In one leg of a children's suspension fork, a screw in the top cap sets the spring's preload. Please design the piece between the screw and the spring.

The screw is M10 with a flat end about 8.8 mm across, on the leg's axis. It pushes the piece down by up to 6 mm from the cap's lower face. The coil spring is 24.8 mm outside, wound from 4.4 mm wire, with closed ends; it must stay centred. The tube round it has a 26 mm bore. With the screw backed off, the spring's top should be no more than 5 mm below the cap, as every millimetre comes out of the spring's length.

At full travel and full preload the force is 1,015 N. It works in grease, with some damp. One per bicycle, 2,000 a year.

This is a small turned disc with a spigot, in 6061-T6. The forces are low for aluminium: 1,015 N over the screw's 8.8 mm end is 17 MPa. In grease it needs no coating, only tumbling to take off the burrs.

The disc is 25.4 mm across, so it covers the whole end coil and still slides in the 26 mm bore with 0.3 mm a side. It is 4 mm thick, within the 5 mm allowed.

The spring's bore is 24.8 - 2 × 4.4 = 16 mm. A spigot of 15.4 mm reaches 5 mm into it, past the first closed coil, and keeps the spring's end centred. The spigot also stiffens the middle, where the screw pushes. The coil's centreline lies only 2.5 mm outside it, so the disc hardly bends: about 20 MPa at the spigot's edge.

The part in FreeCAD (millimetres):

```python
"""Spring seat."""

import FreeCAD as App
import Part
from FreeCAD import Vector

STANCHION_BORE = 26
SPRING_SEAT_T = 4
SPRING_D = 24.8
SPRING_WIRE = 4.4

d, spigot = STANCHION_BORE - 0.6, SPRING_D - 2 * SPRING_WIRE - 0.6

seat = Part.makeCylinder(d / 2, SPRING_SEAT_T, Vector(0, 0, -SPRING_SEAT_T))
spigot_body = Part.makeCylinder(
    spigot / 2, SPRING_SEAT_T + 5, Vector(0, 0, -SPRING_SEAT_T - 5)
)

result = seat.fuse(spigot_body).removeSplitter()
Part.show(result)
```
